Between forearm and hand of a small robot sits the wrist's bearing, 120 a year, which must also let the hand's cable swing through. Counted from its servo-side face, the turning hub has an 18 mm collar in the first 1.4 mm and then a 13.9 mm journal, and the hand's 19 mm thrust ring runs 4.6 mm away; the two forearm shells close round it with a rib that lies between 1.1 and 3.4 mm, whose 32.1 mm opening has a flat 15.05 from the axis, and on the hand's side of the rib they leave a 34.9 mm recess. At 12.5 mm radius, opposite the flat in mid-travel, pass a 1.8 mm cable with its plug and, 20 degrees to each side of it, two 3.4 mm pegs on the hand that reach in 2 mm; the hand turns 90 degrees each way and must be stopped soon after.

The hand is light and turns slowly, so a plain bearing does, and nylon runs well enough on an aluminium hub. I sinter the disc in PA12 lying flat and ream its bore to 14 mm, which leaves 0.1 mm for the journal. Only the hand-side face is painted, with a plug in the bore whose 20 mm head covers the thrust ring's track. The recess and the groove stay bare too, since paint would rub off or use up their 0.05 to 0.1 mm of play.

Two 34.5 mm flanges with a 2.5 mm groove between them let the forearm's shells trap the disc as they close, without a screw. A flat in the groove keeps it from turning.

A recess 1.5 mm deep takes the hub's collar, so a pull on the hand ends here. A push ends on the opposite face. The disc is 4.5 mm thick.

The cable and both pegs share one curved slot, 4 mm wide. Its centre line spans 226 degrees: 93 each way for the travel, and 20 more for the pegs. A peg meets the slot's end at about 94 degrees, before the cable is pulled.

CAD program (build123d, mm):

```python
"""Wrist disc. The wrist's plain bearing, with the arc through which the hand's leads swing; its ends stop the hand's pegs.

z = 0 is the middle of the disc's thickness; the servo-side face is up, at z = 2.25, and the flat faces +y.
"""

import math
from build123d import *

PLAY = 0.2
DISC_BORE, DISC_D, DISC_FLAT, DISC_FLANGE, DISC_T = 14, 32, 15, 34.5, 4.5  # the wrist's bearing disc
WRIST_COLLAR, WRIST_PLAY = (18, 1.4), 0.1  # the hub's collar bears a pull on the hand, and a ring on the hand a push
WRIST_WAY, WRIST_SLOT = 12.5, 4  # radius and width of the way for the hand's lead and its plug
WRIST_ROLL = 90
OVERRUN = 3
WRIST_PEG_ANGLE = 20
CUT = Mode.SUBTRACT
X, Y, Z = Vector(1, 0, 0), Vector(0, 1, 0), Vector(0, 0, 1)


def outline(points, radius=0, inset=0):
    """A closed sketch through (u, v) or (u, v, radius), counter-clockwise, with round corners."""
    corners = []
    for before, here, after in zip([points[-1], *points[:-1]], points, [*points[1:], points[0]]):
        p = Vector(here[:2])
        a, b = (Vector(before[:2]) - p).normalized(), (Vector(after[:2]) - p).normalized()
        half, mid = math.radians(a.get_angle(b)) / 2, (a + b).normalized()
        p += mid * (inset / math.sin(half))
        r = here[2] if len(here) > 2 else radius
        r = r and max(r - inset, 0.4)
        corners.append((p + a * (r / math.tan(half)), p + mid * (r / math.sin(half) - r), p + b * (r / math.tan(half)), r))
    edges = []
    for (start, middle, end, r), following in zip(corners, [*corners[1:], corners[0]]):
        edges += [Edge.make_three_point_arc(start, middle, end)] if r else []
        edges += [Edge.make_line(end, following[0])] if (following[0] - end).length > 1e-6 else []
    return Face(Wire(edges))


def oblong(u0, u1, v0, v1, radius=0, inset=0):
    return outline(((u0, v0), (u1, v0), (u1, v1), (u0, v1)), radius, inset)


def disc(d, u=0, v=0):
    return Pos(u, v) * Face(Wire.make_circle(d / 2))


def laid(sketch, axis, at):
    """The sketch, standing across an axis: (u, v) is (y, z) across X, (x, z) across Y and (x, y) across Z."""
    plane = Plane.YZ if axis == X else Plane.XZ if axis == Y else Plane.XY
    return Pos(axis * at) * (plane * sketch)


def pad(sketch, axis, a, b, mode=Mode.ADD):
    """Extrudes a sketch from a to b along an axis."""
    extrude(laid(sketch, axis, min(a, b)), abs(b - a), dir=axis, mode=mode)


def posts(spots, d, axis, a, b, mode=Mode.ADD):
    extrude([laid(disc(d, *spot), axis, min(a, b)) for spot in spots], abs(b - a), dir=axis, mode=mode)


def holes(spots, d, axis, a, b):
    posts(spots, d, axis, a, b, CUT)


def disc_groove(grow=0):
    """The floor of the groove by which the forearm's shells hold the wrist's bearing disc; its flat is the key."""
    return (disc(DISC_D + 2 * grow) & oblong(-30, 30, -30, DISC_FLAT + grow)).face()


with BuildPart() as bearing:
    swing = WRIST_ROLL + OVERRUN + WRIST_PEG_ANGLE
    pad(disc_groove(), Z, -DISC_T / 2, DISC_T / 2)
    for s in (1, -1):
        posts([(0, 0)], DISC_FLANGE, Z, s * (DISC_T / 2 - 1), s * DISC_T / 2)
    with BuildSketch():
        Circle(DISC_BORE / 2)
        SlotArc(Edge.make_circle(WRIST_WAY, start_angle=270 - swing, end_angle=270 + swing), WRIST_SLOT)
    extrude(amount=DISC_T, both=True, mode=CUT)
    holes([(0, 0)], WRIST_COLLAR[0] + 2 * PLAY, Z, DISC_T / 2 - WRIST_COLLAR[1] - WRIST_PLAY, DISC_T / 2)

result = bearing.part
```
